- Lower half of a bench controller's case: carries the board and all rear connectors. 200 a year.
- Datum: middle of the underside; x right, y back, z up, in mm.
- Cover: 222.6 wide, from y -73 to 71.5, top at z 46, front top edge rounded to 12. It closes front and top, and carries the power and stop buttons, which are wired to the board. M3 screws hold it from below at (±85, -62) and from behind at x ±85, z 37.5.
- Board: 212 x 100, underside at z 8, on six M3 points at x -100, 18 and 100, y -24 and 50. It needs air and an earth path through these points.
- Rear, at z 23: five M9 sockets with 8.2 flats, x -96 to 4, 25 apart.
- Rear, on the board: power inlet at x 28, USB at 46, two BNC at 67 and 87.
- Rear: M4 earth point at x 103, z 22.

Everything that is plugged in sits behind, so floor, rear wall and both sides are one sheet, and the cover comes off without touching a lead behind. Only the wires of its two buttons must be unplugged from the board before it is taken away. I use 1.5 mm 5052, which bends at an inside radius of 1.5 without cracking. All holes are laser-cut in the flat.

The case is 226 x 146 x 46 outside. That leaves 0.2 mm on each side of the cover. The rear wall stands between the sides with the same gap, so the corners need no welding. The sides' front corners follow the cover's 12 mm radius.

Six 4.2 mm holes take pressed standoffs, which carry the board and earth it. The tray is painted, so the seats and threads of the standoffs and of the M4 earth point are masked to stay bare. The socket holes are 9.2 mm with flats 8.3 apart, so a socket can't turn. The board's connectors look out through plain windows that start 1 mm below its top face. Seven slots of 2 x 20 in each side let air through.

The model, in CadQuery:

```python
"""Case tray."""

import cadquery as cq

SIDES = (-1, 1)
CLEAR = {1.6: 1.8, 2: 2.2, 2.5: 2.7, 3: 3.4, 4: 4.5, 5: 5.5, 6: 6.6}  # ISO 273
SOCKET_FLATS = 8.2
SOCKET_HOLE = 9.2
CASE_W = 226
CASE_D = 146
CASE_H = 46
CASE_NOSE_R = 12
SHEET_T = 1.5
BEND_R = 1.5
SHEET_GAP = 0.2
FLANGE_SCREWS, LIP_SCREWS, LIP_SCREW_Z = [(-85, -62), (85, -62)], (-85, 85), 37.5
VENT_W, VENT_H, VENT_PITCH, VENTS, VENT_AT = 2, 20, 5, 7, (16, 28)
REAR_SOCKETS, REAR_SOCKET_Z = {"PANEL": -96, "ML": -71, "DV": -46, "PUMP": -21, "AP": 4}, 23
BOARD_T = 1.6
MAIN_Y = 20
MAIN_Z = 8
MAIN_HOLES = [(x, y) for x in (-100, 18, 100) for y in (-44, 30)]
INLET_X, USB_X, BNC_X = 28, 46, (67, 87)
CASE_EARTH = (103, 22)

BEND_OUT = BEND_R + SHEET_T
COVER_HALF = CASE_W / 2 - SHEET_T - SHEET_GAP
REAR_WALL_H = CASE_H - 1
REAR_WALL_HALF = CASE_W / 2 - BEND_OUT - SHEET_T
CLINCH_HOLE = {3: 4.2, 4: 5.4}
BOARD_TOP = MAIN_Z + BOARD_T
REAR_HOLES = [(x, LIP_SCREW_Z, CLEAR[3]) for x in LIP_SCREWS] + [(*CASE_EARTH, CLINCH_HOLE[4])]
REAR_WINDOWS = [(INLET_X, 12, 13), (USB_X, 20, 16), *[(x, 16, 16) for x in BNC_X]]
FLOOR_HOLES = [(x, y + MAIN_Y, CLINCH_HOLE[3]) for x, y in MAIN_HOLES] + [(x, y, CLEAR[3]) for x, y in FLANGE_SCREWS]
VENT_YS = [VENT_AT[0] + (k - (VENTS - 1) / 2) * VENT_PITCH for k in range(VENTS)]


def cheek(s):
    """A side of the tray above its bend."""
    side = cq.Workplane("YZ", origin=(s * CASE_W / 2, 0, 0))
    body = (
        side.polyline([
            (-CASE_D / 2, BEND_OUT),
            (CASE_D / 2 - BEND_OUT, BEND_OUT),
            (CASE_D / 2 - BEND_OUT, BEND_OUT + 1),
            (CASE_D / 2, BEND_OUT + 1),
            (CASE_D / 2, CASE_H),
            (-CASE_D / 2, CASE_H),
        ])
        .close()
        .extrude(-s * SHEET_T)
    )
    body = body.edges("|X").edges(">Z").edges("<Y").fillet(CASE_NOSE_R)
    body = body.edges("|X").edges(">Z").edges(">Y").fillet(BEND_OUT)
    vents = side.pushPoints([(y, VENT_AT[1]) for y in VENT_YS]).slot2D(VENT_H, VENT_W, 90).extrude(-s * SHEET_T)
    return body.cut(vents)


def rear_wall():
    """The tray's rear wall above its bend"""
    rear = cq.Workplane("XZ", origin=(0, CASE_D / 2, 0))
    half = [(REAR_WALL_HALF, BEND_OUT), (REAR_WALL_HALF, BEND_OUT + 1), (COVER_HALF, BEND_OUT + 1), (COVER_HALF, REAR_WALL_H)]
    wall = rear.polyline(half + [(-x, z) for x, z in reversed(half)]).close().extrude(SHEET_T)
    for x, z, d in REAR_HOLES:
        wall = wall.cut(rear.moveTo(x, z).circle(d / 2).extrude(SHEET_T))
    # The 0B panel cut-out, whose flats keep a socket from turning
    flats = rear.moveTo(0, REAR_SOCKET_Z).rect(CASE_W, SOCKET_FLATS + 0.1).extrude(SHEET_T)
    sockets = (
        rear.pushPoints([(x, REAR_SOCKET_Z) for x in REAR_SOCKETS.values()])
        .circle(SOCKET_HOLE / 2)
        .extrude(SHEET_T)
        .intersect(flats)
    )
    wall = wall.cut(sockets)
    for x, width, height in REAR_WINDOWS:
        window = rear.moveTo(x, BOARD_TOP - 1 + height / 2).rect(width, height).extrude(SHEET_T)
        wall = wall.cut(window.edges("|Y").fillet(1))
    return wall


flat_x, flat_y = CASE_W / 2 - BEND_OUT, CASE_D / 2 - BEND_OUT

# Floor with its two side bends
tray = (
    cq.Workplane("XZ", origin=(0, flat_y, 0))
    .moveTo(-flat_x, 0)
    .lineTo(flat_x, 0)
    .radiusArc((CASE_W / 2, BEND_OUT), -BEND_OUT)
    .lineTo(CASE_W / 2 - SHEET_T, BEND_OUT)
    .radiusArc((flat_x, SHEET_T), BEND_R)
    .lineTo(-flat_x, SHEET_T)
    .radiusArc((-CASE_W / 2 + SHEET_T, BEND_OUT), BEND_R)
    .lineTo(-CASE_W / 2, BEND_OUT)
    .radiusArc((-flat_x, 0), -BEND_OUT)
    .close()
    .extrude(CASE_D - BEND_OUT)
)
for s in SIDES:
    tray = tray.union(cheek(s))

# Rear bend and wall
rear_bend = (
    cq.Workplane("YZ", origin=(-REAR_WALL_HALF, 0, 0))
    .moveTo(flat_y, 0)
    .radiusArc((CASE_D / 2, BEND_OUT), -BEND_OUT)
    .lineTo(CASE_D / 2 - SHEET_T, BEND_OUT)
    .radiusArc((flat_y, SHEET_T), BEND_R)
    .close()
    .extrude(2 * REAR_WALL_HALF)
)
tray = tray.union(rear_bend).union(rear_wall())

for x, y, d in FLOOR_HOLES:
    tray = tray.cut(cq.Workplane("XY").moveTo(x, y).circle(d / 2).extrude(SHEET_T))

result = tray
```
